In a toy's wheel drive this part takes the motion from the motor's pinion and passes it on, slower, to the next gear, while turning freely on a fixed 2.0 mm steel pin. The pinion has 8 teeth of module 0.5, shifted by +0.4, 9.0 mm from the pin; the next gear has 36 teeth, shifted by -0.4, 11.5 mm from the pin, and lies 2.95 to 5.25 mm from the case's thrust face, with the lid's face at 5.4 mm and a small gear of 3.1 mm tip radius on the same shaft below it. The motor runs at about 9,500 rpm and gives 2.2 mN m at stall, grease is applied once for life, and 200,000 are needed a year.

The centre distances settle the teeth: 9.0 x 4 - 8 = 28 for the large wheel, and 11.5 x 4 - 36 = 10 for the small one. The part turns at 9,500 / 3.5, or about 2,700 rpm.

- **One moulding:** both gears are formed together, so no joint has to carry torque. Acetal runs on the steel pin with a little grease.
- **Teeth:** the small gear is shifted by +0.4 to keep its roots thick, the large one by -0.4 to match the pinion, so the centre distances stay standard.
- **Strength:** at stall the part carries 2.2 x 3.5 = 7.7 mN m, or 3.1 N at the small gear's 2.5 mm radius. Over the 2.3 mm of face that it shares with the next gear, with a form factor of 0.2, that is about 13.5 MPa.
- **Room:** the large wheel's tip radius of 7.3 mm clears the neighbouring small gear by about 1.1 mm. The part is 5.1 mm long in 5.4 mm.
- **Bore:** 2.15 mm, to run free.

The model, in build123d:

```python
"""First gear. It turns about Z; the case's thrust face lies at z = 28.95 and the lid's face at z = 34.35, with 0.15 of play drawn at each end."""

import math
from build123d import *

MODULE, SHIFT, BACKLASH = 0.5, 0.4, 0.06
STAGES = [(10, 40), (10, 36), (8, 28)]
INNER_GEARS, OUTER_GEARS = (29.1, 31.6), (31.9, 34.2)
PIN_D = 2.0


def polar(radius, angle, about=(0, 0)):
    return about[0] + radius * math.cos(math.radians(angle)), about[1] + radius * math.sin(math.radians(angle))


def gear_face(teeth, shift, phase):
    """Involute teeth at 20 degrees; phase 0 puts a tooth on the Y axis, 0.5 a gap."""
    pitch = MODULE * teeth / 2
    base, root, tip = pitch * math.cos(math.radians(20)), pitch + MODULE * (shift - 1.2), pitch + MODULE * (shift + (0.85 if shift > 0 else 1))
    half = (MODULE * (math.pi / 2 + 2 * shift * math.tan(math.radians(20))) - BACKLASH) / (2 * pitch) + math.tan(math.radians(20)) - math.radians(20)

    def flank(r):
        roll = math.acos(min(base / r, 1))
        return r, math.degrees(half - math.tan(roll) + roll)

    low = max(base, root)
    radii, edges = [flank(r) for r in (low, (low + tip) / 2, tip)], []
    for k in range(teeth):
        middle = 90 + (k + phase) * 360 / teeth
        up, down = ([polar(r, middle + way * a) for r, a in radii] for way in (-1, 1))
        feet = [polar(root, middle + turn) for turn in (radii[0][1], 360 / teeth - radii[0][1])]
        following = polar(low, middle + 360 / teeth - radii[0][1])
        edges += [Edge.make_three_point_arc(*up), Edge.make_line(up[2], down[2]), Edge.make_three_point_arc(*down[::-1])]
        corners = [down[0], *feet, following] if low > root else [down[0], following]
        edges += [Edge.make_line(a, b) for a, b in zip(corners, corners[1:])]
    return Face(Wire(edges))


def toothed(teeth, z0, z1):
    small = teeth < 17
    return Solid.extrude(gear_face(teeth, SHIFT if small else -SHIFT, 0 if small else 0.5).translate((0, 0, z0)), (0, 0, z1 - z0))


with BuildPart() as gear:
    add([toothed(STAGES[2][1], *INNER_GEARS), toothed(STAGES[1][0], INNER_GEARS[1], OUTER_GEARS[1])])
    Cylinder(PIN_D / 2 + 0.075, 100, mode=Mode.SUBTRACT)

result = gear.part
```
